Requirements for the nut that tightens a valve's stem seal. Distances are from the end face of the valve's neck.

- Neck: M12 × 1 thread over the last 7.5 mm, then a relief 10.6 mm in diameter and 2.5 mm long.
- A brass ring, 7.9 mm outside and 5.1 mm bore, stands 2 mm out of the neck. The nut must be able to push it in flush.
- The 5 mm stem passes through, turning and sliding.
- The handwheel's hub comes within 10 mm of the neck's end.
- Axial load: up to 1.3 kN when the valve is forced open.
- Tightened with a spanner now and then; handled and wiped with isopropanol.
- 500 a year.

All 2 mm of the ring's travel has to be usable, and that shapes the inside. The nut is bored 9.5 mm deep: 7.5 mm of M12 × 1 thread, then a 2 mm undercut of 12.4 mm diameter. The threading tool runs out there, and the neck's end moves into it as the nut is tightened. The nut's mouth meanwhile passes over the neck's relief.

Behind the undercut, a 2.5 mm floor presses on the ring. Its 5.5 mm hole clears the stem and leaves most of the ring's face covered.

I turn the nut from 15 mm hexagon brass bar and nickel plate it. That leaves 1.5 mm of wall over the thread at the flats. Overall it is 12 mm long and reaches 4.5 mm beyond the neck when new, well short of the wheel's hub. The first 3.5 mm is turned round.

The model, in CadQuery:

```python
"""Gland nut. z = 0 is its mouth, toward the valve; the neck's end face is at z = 7.5 when new."""

from math import cos, radians, tan
import cadquery as cq

GLAND_M = 12
NUT_AF, NUT_L, NUT_SKIRT = 15, 12, 3.5
NUT_DEPTH, NUT_RELIEF_D, NUT_RELIEF, NUT_HOLE = 9.5, 12.4, 2, 5.5  # threaded into an undercut: all 2 mm of the outer ring are take-up


def hex_chamfers(af, z0, z1):
    """Outline that leaves a 30 degree chamfer on both ends of a hexagon."""
    corner = af / 2 / cos(radians(30)) + 0.1
    drop = (corner - af / 2 + 0.2) * tan(radians(30))
    return [(af / 2 - 0.2, z0), (corner, z0 + drop), (corner, z1 - drop), (af / 2 - 0.2, z1)]


NUT = [(NUT_AF / 2 - 0.5, 0), (NUT_AF / 2 - 0.2, 0.3), *hex_chamfers(NUT_AF, NUT_SKIRT, NUT_L)]

outline = (
    cq.Workplane("XZ")
    .polyline([(0, 0), *NUT, (0, NUT_L)])
    .close()
    .revolve(360, (0, 0), (0, 1))
)
thread = cq.Workplane("XY").circle(GLAND_M / 2).extrude(NUT_DEPTH)
relief = (
    cq.Workplane("XY", origin=(0, 0, NUT_DEPTH - NUT_RELIEF))
    .circle(NUT_RELIEF_D / 2)
    .extrude(NUT_RELIEF)
)
hole = cq.Workplane("XY").circle(NUT_HOLE / 2).extrude(NUT_L)

nut = (
    cq.Workplane("XY")
    .polygon(6, NUT_AF / cos(radians(30)))
    .extrude(NUT_L)
    .intersect(outline)
    .cut(thread)
    .cut(relief)
    .cut(hole)
)

result = nut
```
